Four steel doors close the side of a battery container. Each leaf is a frame of two upright stiles and two rails; we want one stile that serves at either edge of any leaf.

- The door opening is 2300 mm high. A gasket fills 10 mm above and below the leaf.
- The gasket also covers the leaf's edges, to 45 mm behind the outer face. Only where two leaves meet is one stile's edge bare: the other leaf's gasket presses on it.
- On the hinge side, four hinge arms lap 72 mm onto the stile's outer face.
- The leaf's outer skin lies 6 mm behind that face. It is 2 mm thick with grooves 25 mm deep. In two of the leaves a 45 mm slab of rock wool follows, then a lining on the frame's back.
- The widest leaf is 1420 mm. When battery gas ignites, it is pushed outward with up to 5 kPa before vents open. Lock rods hold its free side only at top and bottom.

The doors live outdoors. Eight stiles go into each container, so 1600 are needed a year.

Square tube makes the stile the same for left and right edges: 80 x 80 x 2.5 mm in S355, sawn to 2300 - 2 x 10 = 2280 mm. It has no holes or notches, so all 1600 a year are one simple cut, and one kind of plate closes all 3200 ends. Rails, skin and hinge arms are welded on, and the leaf is painted as a whole.

The depth follows from what the leaf contains: 6 + 25 + 2 + 45 = 78 mm from the outer face to the back of the wool. At 80 mm the lining lies flat on the frame and just clears the slab. The gasket's 45 mm also fits on the edge. The width takes the 72 mm lap of the hinge arms.

The free edge of the widest leaf is loaded most. It takes half the leaf's pressure, 0.005 x 710 = 3.55 N/mm, over its full height: 3.55 x 2280² / 8 / 19,000 mm³ = 121 MPa. That leaves a reserve for a sharper pressure peak, which has to be tested.

A steel plate closes each end of the tube. With open ends, the gasket above and below the leaf would bridge a hole 75 mm wide at each corner, with only the 2.5 mm walls to press on, and rain would run into the unpainted bore when a door stands open. The plate is 74 x 74 x 2.5 mm, which leaves 0.5 mm on each side for the weld, and its corners are cut off by 3 mm to clear the bore's rounded ones. It is welded in all round and dressed flush, so that the length stays 2280 mm.

The model, in CadQuery:

```python
"""Door stile."""

import cadquery as cq


def span(ends):
    return ends[1] - ends[0]


BASE_Z, TOP_Z = (30, 230), (2730, 2870)  # the container's bottom and top rails, over the ground
WALL_Z = (BASE_Z[1], TOP_Z[0])
SILL_H = 100
OPEN_Z = (WALL_Z[0] + SILL_H, WALL_Z[1] - SILL_H)
DOOR_GAP = 10
LEAF_H = span(OPEN_Z) - 2 * DOOR_GAP
STILE, STILE_WALL = 80, 2.5


def hollow(w, h, wall, height):
    """Rectangular tube, one corner at the origin. A plate as thick as the wall closes each end; it is drawn as one with its weld and the tube."""
    outer = (
        cq.Workplane("XY")
        .box(w, h, height, centered=False)
        .edges("|Z")
        .fillet(2 * wall)
    )
    bore = (
        cq.Workplane("XY")
        .box(w - 2 * wall, h - 2 * wall, height - 2 * wall, centered=False)
        .edges("|Z")
        .fillet(wall)
        .translate((wall, wall, wall))
    )
    return outer.cut(bore)


w = STILE
d = STILE
wall = STILE_WALL
height = LEAF_H

result = hollow(w, d, wall, height)
```
